Drone propeller blades that swing on their hub need a firm pivot: the bolt must be fully tight, yet the blade must still turn by hand.

Heights start at the hub's seat for the blade.
- A top plate lies on the hub's central block at 13.5 mm, and must be just as well supported at the pivot.
- An M6 bolt runs down through the plate into the hub.
- The blade's root has a 10 mm bore and is 11.3 mm high. A 1 mm plastic washer, bored 10.2 mm, lies on either side of it.
- At 3,700 rpm the blade pulls outward with 2.9 kN.
- Spray and wash water reach the pivot.
- Two pivots on each of four rotors, 200 drones a year: 1,600 pieces.

The bolt's clamping force needs a path that misses the blade. A plain sleeve gives it one: 13.5 mm long, level with the hub's block, so the plate seats on both. Blade and washers add up to 13.3 mm, which leaves them 0.2 mm free however tight the bolt is.

The outside is 9.8 mm, for 0.2 mm of play in the blade's bore, and the hole is 6.2 mm for the M6 bolt.

If the sleeve alone carried the blade's pull between hub and plate, it would bend with 2,900 x 13.5/8 = 4.9 N m. Its section modulus is 78 mm³, so that is 63 MPa, which stainless 303 takes easily. The steel also gives the blade a smooth face that stands up to water. Chlorides in a spray can pit 303, though, so the pivot must be rinsed after work. The piece is turned from bar, parted off, and faced to length, the one size that must match the hub.

CAD program (CadQuery, mm):

```python
"""Blade bush."""

import cadquery as cq

HUB_SEAT = 97
HUB_TOP = 110.5
BUSH_D = 10
BUSH_PLAY = 0.2
BUSH_BORE = 6.2

d = BUSH_D - BUSH_PLAY
bore = BUSH_BORE
length = HUB_TOP - HUB_SEAT

result = cq.Workplane("XY").circle(d / 2).circle(bore / 2).extrude(length)
```
